Stubble and twigs tear the foam leading edge of a drone's wing at landing. Design the guard for the right wing.

Sizes in mm: x outward from the aircraft's centreline, y aft from its nose.

- The leading edge runs through (225, 187), (418, 286) and (975, 500), with a kink at the middle point. Outside x 975 it curves into the tip.
- The wing is thickest at 29% of its chord. The chord is 417 at the root, 338 at the kink and 222 at x 975.
- A root rib covers the wing from y 250 aft, between x 225 and 240. Keep off it.
- The inner wing needs cover most, at least out to x 800.
- The wing must keep its section: no step over 1 mm.
- Airspeed up to 25 m/s; sun and 40 °C.
- 2,000 a year.

A step below 1 mm and a long, rounded shape call for thin sheet. I vacuum form polycarbonate over a copy of the leading edge, with a 0.5 mm skin on a 0.05 mm glue line.

The guard runs from x 228 to 853. Its rear edge is one straight line at 22°, although the leading edge is kinked, so trimming takes a single straight cut above and below. It wraps 49 mm of chord at the root, 29 mm at the kink and 37 mm at the outer end.

That is at most 15% of the chord, well ahead of the thickest point at 29%. The section still opens toward the rear edge everywhere, so the skin comes off its tool and pushes onto the wing from the front.

At the root the rear edge lies at y 238, about 12 mm ahead of the rib. The last part of the wing and the tip stay bare foam.

The model, in CadQuery:

```python
"""Right guard.

It is drawn in its own frame: the origin is the inner end of the rear edge, the brief's (228, 238).
Outward along that edge is -x, y runs aft and square to it, and z up.
"""

import math
import cadquery as cq

GLUE = 0.05  # bond line
EDGE = 1.5  # half of the trailing edge
CHORDS = [1 - math.cos(math.pi * k / 24) for k in range(13)]
WING_TOP = (0, 0.21, 0.44, 0.65, 0.83, 0.96, 1, 0.9, 0.69, 0.47, 0.29, 0.13, 0)
WING_BOTTOM = (0, 0.27, 0.5, 0.68, 0.81, 0.9, 0.96, 1, 1, 0.95, 0.77, 0.45, 0)
ROOT = 225
SKIN = 0.5
WING_ROWS = [
    (ROOT, 187, 604, 27, 16, 0, 0, 0),
    (418, 286, 624, 22, 12.5, 0, -2, 0),
    (975, 500, 722, 15, 6.5, -4, -3, 0)]
GUARD_FROM, GUARD_TO, GUARD_BACK, GUARD_SWEEP = 228, 853, 238, 22


def section_points(x, nose, tail, mean, above, below):
    """A section's points, from the trailing edge over the top, round the nose and back underneath."""
    def side(heights, way):
        return [cq.Vector(x, nose + s * (tail - nose), mean(s) + way * (h + EDGE * s)) for s, h in zip(CHORDS, heights)]

    return side(above, 1)[::-1] + side(below, -1)[1:]


def wing_points(x, nose, tail, crown, keel, nose_z, tail_z, arch):
    def mean(s):
        return nose_z + s * (tail_z - nose_z) + 4 * arch * s * (1 - s)

    return section_points(x, nose, tail, mean, [crown * f for f in WING_TOP], [keel * f for f in WING_BOTTOM])


def foil(points, grow=0.0):
    """The section through these points, grown outward."""
    ways = [(points[min(k + 1, len(points) - 1)] - points[max(k - 1, 0)]).normalized() for k in range(len(points))]
    points = [cq.Vector(p.x, p.y + grow * w.z, p.z - grow * w.y) for p, w in zip(points, ways)]
    return cq.Wire.assembleEdges([
        cq.Edge.makeSpline(points, parameters=list(range(len(points)))),
        cq.Edge.makeLine(points[-1], points[0])])


def panel(grow=0.0):
    return cq.Workplane(obj=cq.Solid.makeLoft([foil(wing_points(*r), grow) for r in WING_ROWS], True))


def make_left_guard():
    """The skin over the leading edge ahead of the guard's rim, in the guard's frame."""
    back = GUARD_BACK + (GUARD_TO - GUARD_FROM) * math.tan(math.radians(GUARD_SWEEP))
    plan = [(GUARD_TO, 150), (GUARD_TO, back), (GUARD_FROM, GUARD_BACK), (GUARD_FROM, 150)]
    return (
        panel(GLUE + SKIN)
        .intersect(cq.Workplane("XY").polyline(plan).close().extrude(40, both=True))
        .cut(panel(GLUE))
        .translate((-GUARD_FROM, -GUARD_BACK, 0))
        .rotate((0, 0, 0), (0, 0, 1), -GUARD_SWEEP)
    )


result = make_left_guard().mirror("YZ")
```
